We need the rear catch of a drone's long top hatch. The hatch slides 6.5 mm forward, then lifts off; closing is the reverse. The catch must hold it down and stop it creeping forward, yet open by hand at 30 to 60 N, without tools.

Datum: the lower front edge of a fixed bar on the fuselage rim, 24 mm wide. The bar is 3 mm long (aft) and 2.6 mm high. Behind that its underside steps up by 1.2 mm. The rim's own edge begins 6 mm behind the datum. The hatch's inner face runs nearly level, 4.8 mm above the datum, and is free for 40 mm forward.

The catch belongs to the hatch, which is thin plastic sheet. In flight the air pushes the hatch aft, so towards shut. Outdoor use, -10 to 40 °C; 80 a year.

One piece does both jobs: a jaw that slides over and under the bar, and a lower arm that springs. I sinter it in PA12, which bends repeatedly without cracking and needs no tool for so small a number.

The jaw is 2.8 mm high for the 2.6 mm bar. Its slot runs on 14 mm ahead of the bar, only to give the arm length to bend. The arm is 20 mm wide and 2.6 mm thick, and just behind the bar its barb rises 0.8 mm above the bar's underside. Over about 17.5 mm, at 1,700 MPa, pressing it down takes 22 N. The barb's 45° face, with friction of 0.3, turns that into a pull of about 41 N. The closing ramp is flatter, so it shuts more easily.

The arm ends 6 mm behind the bar's front, so after 6.5 mm of slide it is clear and lifts out. The top follows the hatch over nearly 36 mm, which spreads the pull over a long bond.

The part in CadQuery (millimetres):

```python
"""Hatch catch. Bonded under the rear of the hatch. Its jaw slides over the rim's bar and its arm under it, and the barb snaps in behind; the air pushes it shut, and 40 N of a hand open it. The origin is the fuselage's, not the bar's: y runs aft and z up, and the bar's lower front edge lies at y = CATCH_Y, z = CATCH_Z."""

import math
import cadquery as cq

BOND = 0.18  # bond line under a formed skin, and in a seat that stays as it is sintered
FIT = 0.1  # bond line or play between cut pieces, and in a sintered seat that is milled to size
LEAD_IN = 0.5  # chamfer at the mouth of the jaw
HULL = (
    (7, 4, 4, 4, 2.0, 2.0),
    (15, 23, 20, 22, 2.0, 2.0),
    (38, 45, 39, 44, 2.1, 2.1),
    (78, 66, 56, 66, 2.2, 2.3),
    (138, 83, 72, 87, 2.3, 2.6),
    (228, 92, 83, 100, 2.4, 3.0),
    (330, 94, 88, 105, 2.5, 3.3),
    (560, 94, 90, 105, 2.6, 3.3),
    (800, 94, 89, 105, 2.6, 3.3),
    (915, 92, 85, 98, 2.6, 3.0),
    (1005, 84, 77, 84, 2.5, 2.6),
    (1110, 63, 59, 61, 2.2, 2.2),
    (1215, 31, 31, 31, 2.0, 2.0),
)
NOSE_Y = HULL[0][0]
HULL_DRAFT = 1
SHELL = 0.7
HATCH_EDGE = ((110, 473, 0), (80, 473, 20), (64, 530, 150), (63.5, 600, 150), (85, 798, 16))
HATCH_END = HATCH_EDGE[-1][1]
HATCH_SLIDE = 6.5
HATCH_RIM, HATCH_RIM_T = 6, 2.4  # to each side of the seam
TONGUE_W, CATCH_T, CATCH_L, CATCH_BAR, CATCH_LAND, CATCH_BARB = 20, 2.6, 14, (3, 2.6), 6, 0.8


def tan(degrees):
    return math.tan(math.radians(degrees))


def cos(degrees):
    return math.cos(math.radians(degrees))


def sin(degrees):
    return math.sin(math.radians(degrees))


def blend(rows, at):
    """The row at a place between the given rows, on curves that never overshoot them."""
    rates = [[(v - u) / (b[0] - a[0]) for u, v in zip(a, b)] for a, b in zip(rows, rows[1:])]
    slopes = [rates[0], *([2 * p * q / (p + q) if p * q > 0 else 0 for p, q in zip(a, b)] for a, b in zip(rates, rates[1:])), rates[-1]]
    k = min(max(sum(row[0] <= at for row in rows) - 1, 0), len(rows) - 2)
    h = rows[k + 1][0] - rows[k][0]
    t = (at - rows[k][0]) / h
    return [(1 + 2 * t) * (1 - t) ** 2 * a + t * (1 - t) ** 2 * h * p + t * t * (3 - 2 * t) * b + t * t * (t - 1) * h * q
            for a, b, p, q in zip(rows[k], rows[k + 1], slopes[k], slopes[k + 1])][1:]


def arch(y, half, rise, full, draft=0):
    """Half of a full oval across the fuselage's direction, from +x over the crown to -x."""
    def point(angle):
        reach = (abs(cos(angle)) ** full + abs(sin(angle)) ** full) ** (-1 / full)
        z = rise * reach * sin(angle)
        return cq.Vector((half - abs(z) * tan(draft)) * reach * cos(angle), y, z)

    step = rise * math.pi / 20
    ways = [cq.Vector(-abs(step) * tan(draft), 0, way * step) for way in (1, -1)]
    return cq.Edge.makeSpline([point(9 * k) for k in range(21)], tangents=ways, parameters=list(range(21)), scale=False)


def hull_sizes(y, inset=0):
    """Half width, height, depth and the two fullnesses of the fuselage at a station, that far inside its skin."""
    rows = [(math.sqrt(row[0] - NOSE_Y), *row[1:]) for row in HULL]
    outer = blend(rows, math.sqrt(y - NOSE_Y))
    near = [(blend(rows, math.sqrt(max(y - NOSE_Y + inset * sin(a), 0))), inset * cos(a)) for a in range(-90, 91, 6)]
    sizes = [(min if inset > 0 else max)(row[k] - back for row, back in near) for k in range(3)]
    corner = [(outer[0] * 2 ** (-1 / full) - (outer[0] - sizes[0]) / math.sqrt(2)) / sizes[0] for full in outer[3:]]
    return sizes + [-1 / math.log2(c) for c in corner]


def hull_arch(y, side, inset=0):
    """The upper or lower half of a section."""
    half, top, bottom, upper, lower = hull_sizes(y, inset)
    rise, full = (top, upper) if side > 0 else (bottom, lower)
    return arch(y, half, side * rise, full, HULL_DRAFT)


def hull_stations(ys):
    """Close together at the nose, where the lines turn fast."""
    return [ys[0] + (ys[1] - ys[0]) * (1 - cos(3 * k)) / (1 - cos(150)) for k in range(51)]


def hull(inset=0):
    """The fuselage as a solid, that far inside its skin."""
    return cq.Solid.makeLoft([cq.Wire.assembleEdges([hull_arch(y, side, inset) for side in (1, -1)])
                              for y in hull_stations((NOSE_Y, HULL[-1][0]))])


CATCH_Y, CATCH_Z = HATCH_END - HATCH_RIM - CATCH_LAND, hull_sizes(HATCH_END)[1] - SHELL - BOND - HATCH_RIM_T - 2.2  # front and underside of the rim's bar, which the catch grips

behind, crest, jaw, end = CATCH_BAR[0] + FIT, CATCH_BARB + FIT, CATCH_BAR[1] + 2 * FIT, CATCH_LAND - 0.3
catch = (
    cq.Workplane("YZ", origin=(0, CATCH_Y, CATCH_Z - FIT))
    .polyline([(end, 10), (end, jaw + LEAD_IN), (end - LEAD_IN, jaw), (1 - CATCH_L, jaw), (-CATCH_L, jaw / 2), (1 - CATCH_L, 0),
               (behind, 0), (behind + crest, crest), (behind + crest + 0.2, crest), (HATCH_SLIDE - 0.5, -0.2),
               (HATCH_SLIDE - 0.5, -CATCH_T), (-CATCH_L - 4, -CATCH_T), (-CATCH_L - 16, 3), (-CATCH_L - 16, 10)])
    .close()
    .extrude(TONGUE_W / 2, both=True)
    .intersect(cq.Workplane(obj=hull(SHELL + BOND)))
)

result = catch
```
